- The end of a toy animal's tail, which dangles on soft cord and swings as the toy moves.
- Datum: the upper end, where the cord enters.
- Cord: three lengths of 0.6 mm twisted cotton, each folded double, so that six ends arrive together. They must be held for good and not show.
- The toy's base is 18 mm below the datum; the tip should hang clear of it.
- A child may pull the tip with 70 N.
- Small fingers and mouths will find it: nothing sharp, and finishes fit for toys from three years.
- Quantity: 30,000 a year.

Six 0.6 mm strands make a bundle about 1.8 mm thick, so a 2 mm blind hole takes them with a little room for glue. It is 8 mm deep. Its wall of π × 2 × 8 = 50 mm² carries the 70 N pull at 1.4 MPa, provided that the wood is bare, so the tip is painted on a peg that plugs the hole.

The outside is a drop 11 mm long, which leaves 7 mm to the base. It swells from 3.2 mm at the mouth to 5.5 mm, then tapers to a round end. The narrow mouth lies close round the cord and hides the joint, and 3 mm of solid wood remain below the hole.

This is a plain lathe part in beech: drilled, formed and parted off from rod, then tumbled to take off the burrs.

The part in CadQuery (millimetres):

```python
"""Tail tip."""

import math

import cadquery as cq

TIP_D, TIP_L, TIP_SHOULDER, TIP_MOUTH, TIP_END_R, TIP_TAPER = 5.5, 11, 3.5, 3.2, 1.7, 20
TIP_BORE, TIP_DEPTH = 2, 8  # left bare of paint; the six cord ends are twisted together and glued in it

taper = math.radians(TIP_TAPER)
end = (TIP_END_R * math.cos(taper), TIP_END_R - TIP_L - TIP_END_R * math.sin(taper))


def flank_radius(x, z):
    """Radius of the arc that leaves the shoulder upright and ends at (x, z)."""
    dx, dz = TIP_D / 2 - x, z + TIP_SHOULDER
    return (dx**2 + dz**2) / (2 * dx)


result = (
    cq.Workplane("XZ")
    .lineTo(TIP_MOUTH / 2, 0)
    .radiusArc((TIP_D / 2, -TIP_SHOULDER), flank_radius(TIP_MOUTH / 2, 0))
    .radiusArc(end, flank_radius(*end))
    .radiusArc((0, -TIP_L), TIP_END_R)
    .close()
    .revolve(360, (0, 0, 0), (0, 1, 0))
    .faces(">Z")
    .workplane(origin=(0, 0, 0))
    .hole(TIP_BORE, TIP_DEPTH)
)
```
